This piece closes the back of a 610 mm power strip and carries it on the rack. Distances run from the case's inlet end, front face and centreline.

- The front channel that it enters is 40.86 mm wide and 606.9 mm long inside, as painted. Its face's inner side lies 1.57 mm back, its rim 44 mm back. Its bends have a 1 mm inside radius before paint. The cover must not rattle or stand proud.
- One M3 countersunk screw comes through each channel end, 35.5 mm back.
- M4 bracket screws come through both sides, 19.5 mm from each end and 27.5 mm back.
- Two M4 mounting pegs, 311 mm apart about the middle, each loaded with 100 N along the strip.
- A clinched M4 earth stud, 13 mm from the inlet end: 4.0 mm hole.
- Clinch nuts for M4 need a 5.4 mm hole.

Live forks reach 36.5 mm back and 9.4 mm either side of centre; stay 3 mm clear. Dry indoor air. Yearly need: 20,000.

A tray suits this better than a flat plate: its sides carry the bracket nuts and close the long seams without more screws. It is 1.5 mm DC01 steel, pierced, formed and bent to a U in a progressive die, with the ends folded after, then powder coated.

The tray is 40 mm wide and 606.2 mm long, so bend scatter can't jam it. Three dimples on each side, 0.45 mm high, bring it to about 41.04 mm with paint, which is tight in the channel. The end flanges are 42 mm high. With 0.26 mm free at each end, they land on the channel's bends about 0.3 mm short of its face, with the back about level with the rim. That leaves nothing for bend scatter: with end flanges 0.2 mm too tall the cover stands proud, and the screws can't draw it in. The end flanges must therefore be cut to 41.7 mm; the back then stops about 0.3 mm below the rim, and the end screws draw it level. The sides need only 25 mm to reach past the bracket screws.

Plain sheet would give an M3 screw three turns of thread. A collar drawn 1.3 mm inward makes 2.8 mm, over five turns. Pegs and brackets get 5.4 mm holes for clinch nuts.

The part in OpenSCAD (millimetres):

```openscad
// Rear cover. The origin is the middle of its outer back face; z runs to the case's front, and the inlet end is at -x.

$fn = 96;

LENGTH = 610;
WIDTH = 44;
DEPTH = 44;
SHEET = 1.5;
BEND_R = 1;
FOLD = SHEET + BEND_R;
SEAM = 0.3;  // between an end and the sides
COVER_PLAY = 0.5;
COVER_END_PLAY = 0.4;
COVER_L = LENGTH - 2 * (SHEET + COVER_END_PLAY);
COVER_W = WIDTH - 2 * (SHEET + COVER_PLAY);
// flange heights: the ends reach down to the bends beside the channel's face, as the cover's stop
COVER_SIDE = 25;
COVER_END = DEPTH - SHEET - 0.5;
DIMPLES = [-250, 0, 250];
DIMPLE_Z = 19;
DIMPLE_D = 4;
DIMPLE_H = COVER_PLAY - 0.05;  // coated, they are tight between the channel's sides
SCREW_Y = 35.5;
SCREW_D = 3;
BRACKET_X = LENGTH / 2 - 19.5;
BRACKET_Y = 27.5;
COLLAR_H = 1.3;  // tapped collars for the screws
CLINCH_HOLE = 5.4;
COVER_STUD_X = 13 - LENGTH / 2;
PEG_PITCH = 311;
STUD_D = 4;

eps = 0.01;

// Rectangle on the x axis with its two lower corners rounded.
module round_bottom(width, height, r) {
    hull() {
        for (s = [-1, 1])
            translate([s * (width / 2 - r), r]) circle(r);
        translate([-width / 2, r]) square([width, height - r]);
    }
}

module folded_u(width, height) {
    difference() {
        round_bottom(width, height, FOLD);
        translate([0, SHEET]) round_bottom(width - 2 * SHEET, height, BEND_R);
    }
}

// Sheet folded up on four edges; the ends stand between the sides.
module tray(length, width, side, end) {
    end_w = width - 2 * (SHEET + SEAM);

    rotate([90, 0, 90])
        linear_extrude(length - 2 * FOLD, center = true) folded_u(width, side);
    rotate([90, 0, 0])
        linear_extrude(width - 2 * FOLD, center = true) folded_u(length, end);

    // sides
    for (y = [-width / 2, width / 2 - SHEET])
        translate([-length / 2, y, FOLD]) cube([length, SHEET, side - FOLD]);

    // ends
    for (x = [-length / 2, length / 2 - SHEET])
        translate([x, -end_w / 2, FOLD]) cube([SHEET, end_w, end - FOLD]);
}

// The cone starts eps below the face at y.
module dimple(x, y, s) {
    translate([x, y, DIMPLE_Z])
        rotate([-90 * s, 0, 0])
            translate([0, 0, -eps])
                cylinder(h = DIMPLE_H + eps, r1 = DIMPLE_D / 2 + DIMPLE_H + eps, r2 = DIMPLE_D / 2);
}

module cover() {
    difference() {
        union() {
            tray(COVER_L, COVER_W, COVER_SIDE, COVER_END);

            for (x = DIMPLES, s = [-1, 1])
                dimple(x, s * COVER_W / 2, s);

            // screw collars
            for (s = [-1, 1])
                translate([s * (COVER_L / 2 - SHEET + eps), 0, DEPTH - SCREW_Y])
                    rotate([0, -90 * s, 0])
                        cylinder(h = COLLAR_H + eps, d = SCREW_D + SHEET);
        }

        // clinch holes and stud hole in the back
        for (x = [-PEG_PITCH / 2, PEG_PITCH / 2])
            translate([x, 0, -eps]) cylinder(h = SHEET + 2 * eps, d = CLINCH_HOLE);
        translate([COVER_STUD_X, 0, -eps]) cylinder(h = SHEET + 2 * eps, d = STUD_D);

        // hollows of the dimples
        for (x = DIMPLES, s = [-1, 1])
            dimple(x, s * (COVER_W / 2 - SHEET), s);

        // bracket holes through both sides
        for (x = [-BRACKET_X, BRACKET_X])
            translate([x, 0, DEPTH - BRACKET_Y])
                rotate([90, 0, 0])
                    cylinder(h = WIDTH, d = CLINCH_HOLE, center = true);

        // screw holes
        for (s = [-1, 1])
            translate([s * (COVER_L / 2 + eps), 0, DEPTH - SCREW_Y])
                rotate([0, -90 * s, 0])
                    cylinder(h = SHEET + COLLAR_H + 2 * eps, d = SCREW_D);
    }
}

cover();
```
